- Pivot journal at the root of a cart's lifting arm, one on each side. The arm swings through 35 degrees by hand.
- Distances are from the arm's centre plane. The arm has a reamed seat, 10 mm in diameter, from 14.5 to 22.5 mm. An M6 screw enters the arm through the seat's floor.
- A fixed bush, 10 mm bore, runs from 26 to 36 mm.
- The screw's large washer bears on the journal's outer end; the arm needs 0.2 mm of side play between washer and bush.
- Worst load: 1.6 kN across one journal, at the bush's middle, when someone leans on the handle.
- No lubrication in service; damp wiping nearby.
- 40 a year.

The screw must be tight while the arm stays free, so a sleeve takes the clamp and the bush runs on it. Its length follows from the seat's floor to the washer: 36.2 - 14.5 = 21.7 mm, which gives the 0.2 mm of play.

The outside is 9.97 mm, a close sliding fit in both seat and bush. The bore of 6.4 mm clears the M6 screw.

From the seat's mouth to the bush's middle is 8.5 mm, so 1.6 kN bends the sleeve with 13.6 N m. Its section modulus is about 81 mm³, hence 168 MPa without counting the screw. That is high for a plain sleeve, but stainless 303 bears it, and it doesn't rust in an unoiled bush. Pressure on the bush is 1,600 / (10 × 10) = 16 MPa.

It is turned from bar. Outer chamfers of 0.6 mm lead it through the bush and into the seat.

CAD program (FreeCAD, mm):

```python
"""Root sleeve. z = 0 is its inner end, on the seat's floor, 14.5 mm from the arm's centre plane; z points outward."""

import FreeCAD as App
import Part
from FreeCAD import Vector

SLEEVE_D, SLEEVE_BORE, SLEEVE_PLAY, SLEEVE_EDGE = 10, 6.4, 0.03, 0.6
BUSH_L = 10
ARM_W = 50
PLUG_W = 45
EAR_Y, ROOT_SEAT, ROOT_PLAY = ARM_W / 2 + 1, 8, 0.2
ROOT_SLEEVE_Y, THRUST_Y = PLUG_W / 2 - ROOT_SEAT, EAR_Y + BUSH_L + ROOT_PLAY
ROOT_SLEEVE_L = THRUST_Y - ROOT_SLEEVE_Y
outside = SLEEVE_D - SLEEVE_PLAY
bore = SLEEVE_BORE
height = ROOT_SLEEVE_L
edge = SLEEVE_EDGE

part = Part.makeCylinder(outside / 2, height)
part = part.makeChamfer(edge, [e for e in part.Edges if isinstance(e.Curve, Part.Circle)])
part = part.cut(Part.makeCylinder(bore / 2, height + 2, Vector(0, 0, -1)))

result = part
Part.show(result)
```
